Buyers of a router can put a monitor of up to 5 kg into its console, and its holder needs something to be screwed to. The holder's foot takes four M5 screws, 100 mm apart across and 75 mm apart in height, driven from behind. Depths count from the console's front face, heights from its lower edge. The side walls are 517 mm apart inside. The back's inner face lies 83 mm deep, with an opening 460 mm wide from 115 to 455 mm up. Push buttons, 93 mm up, reach 45 mm in, and their leads run on behind them. Somebody pushing the screen adds about 50 N. We build 150 consoles a year.

The part spans the console from wall to wall, 517 mm, so its ends can be welded to the side walls and no post stands in the monitor's way. It is laser cut from 1.5 mm DC01 and bent once.

Its upright face stands 50 mm deep, between 110 and 240 mm up: behind the buttons' bodies, above their leads, and with its screws in reach through the back opening.

A flat strip of this size, if its ends could turn, would give almost 19 mm under a 50 N push at its middle. An 18 mm flange, bent back along the top edge, raises the bending stiffness some 65 times.

Four level slots, 12 mm long and 5.5 mm high, lie at 100 x 75 mm and let the monitor be centred in the console.

The model, in FreeCAD:

```python
"""Monitor bracket. Its slots take the foot of the monitor's own holder."""

import math

import FreeCAD as App
import Part
from FreeCAD import Vector

SHEET = 1.5
CLEAR = {3: 3.4, 4: 4.5, 5: 5.5, 6: 6.6, 8: 9, 10: 11}
RED_W = 520
MONITOR_Y, MONITOR_Z, MONITOR_SLOTS = 50, (110, 240), (100, 75)
SIDES = (-1, 1)


def grid(span_u, span_v, u=0, v=0):
    """The corners of a rectangle about (u, v)."""
    return [(u + a * span_u / 2, v + b * span_v / 2) for a in SIDES for b in SIDES]


def slot(length, width, depth, x, y, z):
    """A slot along x, cut from y towards +y."""
    r = width / 2
    c = length / 2 - r
    outline = Part.Wire([
        Part.LineSegment(Vector(x - c, y, z - r), Vector(x + c, y, z - r)).toShape(),
        Part.Arc(Vector(x + c, y, z - r), Vector(x + c + r, y, z), Vector(x + c, y, z + r)).toShape(),
        Part.LineSegment(Vector(x + c, y, z + r), Vector(x - c, y, z + r)).toShape(),
        Part.Arc(Vector(x - c, y, z + r), Vector(x - c - r, y, z), Vector(x - c, y, z - r)).toShape(),
    ])
    return Part.Face(outline).extrude(Vector(0, depth, 0))


def bent(y, depth, foot, top, t, start, end):
    """Sheet bent along a section, with a flange at the top towards +y. The inside radius is t."""
    inner, outer = t, 2 * t
    cy, cz = y + outer, top - outer
    k = math.sqrt(0.5)

    def p(v, w):
        return Vector(start, v, w)

    section = Part.Wire([
        Part.LineSegment(p(y + depth, top), p(cy, top)).toShape(),
        Part.Arc(p(cy, top), p(cy - outer * k, cz + outer * k), p(y, cz)).toShape(),
        Part.LineSegment(p(y, cz), p(y, foot)).toShape(),
        Part.LineSegment(p(y, foot), p(y + t, foot)).toShape(),
        Part.LineSegment(p(y + t, foot), p(y + t, cz)).toShape(),
        Part.Arc(p(y + t, cz), p(cy - inner * k, cz + inner * k), p(cy, top - t)).toShape(),
        Part.LineSegment(p(cy, top - t), p(y + depth, top - t)).toShape(),
        Part.LineSegment(p(y + depth, top - t), p(y + depth, top)).toShape(),
    ])
    return Part.Face(section).extrude(Vector(end - start, 0, 0))


half, (foot, top) = RED_W / 2 - SHEET, MONITOR_Z
part = bent(MONITOR_Y, 18, foot, top, SHEET, -half, half)
slots = [
    slot(12, CLEAR[5], SHEET + 2, x, MONITOR_Y - 1, z)
    for x, z in grid(*MONITOR_SLOTS, v=(foot + top) / 2)
]

result = part.cut(slots)
Part.show(result)
```
